This moving plate of a motor brake is pressed onto a friction lining by springs and pulled off it by an electromagnet 0.3 mm away. Seen from the shaft's axis, the magnet has two pole rings, 28 to 53 mm and 75 to 98 mm in diameter. Nine springs, 7.5 mm across and together giving 1,105 N, press on an 85 mm circle. On the same circle, at 30°, 150° and 270°, stand three fixed 7 mm spacers, cut to length to suit the plate, which must guide it and take its 14 N·m of braking torque. The lining covers 56 to 76 mm. A 24 mm hub turns through the middle, and the surrounding bore is 97 mm. It runs dry and warm; 5,000 a year.

The plate is part of the magnetic circuit first and a friction face second, so it is soft DC01 steel. It is blanked, ground flat on both faces for the lining and the small air gap, and blackened.

Its thickness comes from the flux. Pulling 1,105 N through both pole rings takes about 1.5 mWb. Where this crosses the 53 mm diameter, 5.8 mm of steel offers π × 53 × 5.8 = 966 mm², or about 1.6 T. A much thinner plate would saturate.

The outside is 94 mm, which covers the springs and clears the bore by 1.5 mm. The 29 mm hole clears the hub by 2.5 mm.

Three notches, 7.12 mm wide and open at the rim, slide on the spacers with 0.06 mm a side. Each takes 14 / (3 × 0.0425) = 110 N if they share the torque. The notches are deeper than the spacers need, so only their flanks guide.

CAD program (build123d, mm):

```python
"""Armature. Three notches slide on the spacers."""

from build123d import *

ARMATURE_T = 5.8
SPACER_ANGLES = (30, 150, 270)
SPACER_R = 42.5
SPACER_D = 7
NOTCH_PLAY = 0.06
ARMATURE_D = 94
ARMATURE_BORE = 29

with BuildPart() as armature:
    with BuildSketch():
        Circle(ARMATURE_D / 2)
        with PolarLocations(SPACER_R + SPACER_D / 2, len(SPACER_ANGLES), SPACER_ANGLES[0]):
            SlotCenterToCenter(SPACER_D + 0.4, SPACER_D + 2 * NOTCH_PLAY, mode=Mode.SUBTRACT)
    extrude(amount=ARMATURE_T)
    Hole(ARMATURE_BORE / 2)

result = armature.part
```
